A voice coil in a vibration isolator needs a body to be wound on. The coil moves in a narrow magnetic gap. Heights run from the face on which the body stands.

- Foot: glued over a Ø26.3 seat, 3.6 mm high, on a solid disc.
- Inside: a steel pole, Ø25.4, from 13.7 to 19.7 mm. Outside: a steel cup with a 35.6 mm bore. Keep 0.5 mm of air to both.
- Winding: 224 turns of 0.355 mm wire, 11 mm long, up to Ø34.6, centred at 16.3 mm. Both wire ends leave downwards.
- The steel parts move 1.1 mm each way, and 2.2 mm in a knock. The body must not brake this motion, electrically or by trapped air.
- Force 18 N peak; winding at 86 °C, cut off at 115 °C.
- Yearly need: 12.

A metal body would act as a shorted turn in the gap and brake the motion, so this one is phenolic laminate, which also stands the winding's heat. It is turned from solid.

The two air gaps fix the space: bore 26.4 mm, outer limit 34.6 mm. A 1 mm wall brings the winding's floor to Ø28.4 and leaves 3.1 mm of depth for the wire. Two cheeks, each 1 mm thick, hold the winding between 10.8 and 21.8 mm. That centres it at 16.3 mm.

Below the coil the wall runs on as a skirt down to the seat. With a solid disc beneath and the pole above, air would have to squeeze through the narrow gaps. Six Ø2.5 holes at 6.5 mm let it out through the skirt, clear of the glued seat. Two 1 mm holes in the lower cheek lead the wire ends down.

The model, in build123d:

```python
"""Coil former."""

import math
from build123d import *

SPIGOT_H = 2
HUB_BOSS_H = 2.6
HUB_RIM_T = 1.2
FORMER_ID, FORMER_OD, FORMER_VENTS, FORMER_VENT_D, FORMER_VENT_Z, FORMER_VENT_START = 26.4, 28.4, 6, 2.5, 6.5, 30
CHEEK_T, WIRE_HOLE, WIRE_R, WIRE_ANGLES = 1, 1, 15.6, (265, 335)  # the winding's ends pass the lower cheek
WINDING_OD, WINDING_L, SAG = 34.6, 11, 0.4  # SAG: what the payload shortens a strut by
POLE_H = 6
Z_RING = 89
Z_POLE = 104.5
Z_HUB = Z_RING - SPIGOT_H
Z_FORMER = Z_HUB + HUB_BOSS_H + HUB_RIM_T
Z_WINDING = Z_POLE + (POLE_H - WINDING_L) / 2 - SAG
Z_CHEEK = Z_WINDING - CHEEK_T
UP = (Align.CENTER, Align.CENTER, Align.MIN)


def cosd(angle):
    return math.cos(math.radians(angle))


def sind(angle):
    return math.sin(math.radians(angle))


cheek, top = Z_CHEEK - Z_FORMER, Z_WINDING + WINDING_L - Z_FORMER
with BuildPart() as former:
    Cylinder(FORMER_OD / 2, top, align=UP)
    with Locations((0, 0, cheek), (0, 0, top)):
        Cylinder(WINDING_OD / 2, CHEEK_T, align=UP)
    Hole(FORMER_ID / 2)
    with Locations((0, 0, FORMER_VENT_Z)), PolarLocations(FORMER_OD / 2, FORMER_VENTS, FORMER_VENT_START):
        Cylinder(FORMER_VENT_D / 2, FORMER_OD / 4, rotation=(0, 90, 0), mode=Mode.SUBTRACT)
    with Locations(*((WIRE_R * cosd(a), WIRE_R * sind(a), cheek) for a in WIRE_ANGLES)):
        Hole(WIRE_HOLE / 2, 2 * CHEEK_T)

result = former.part
```
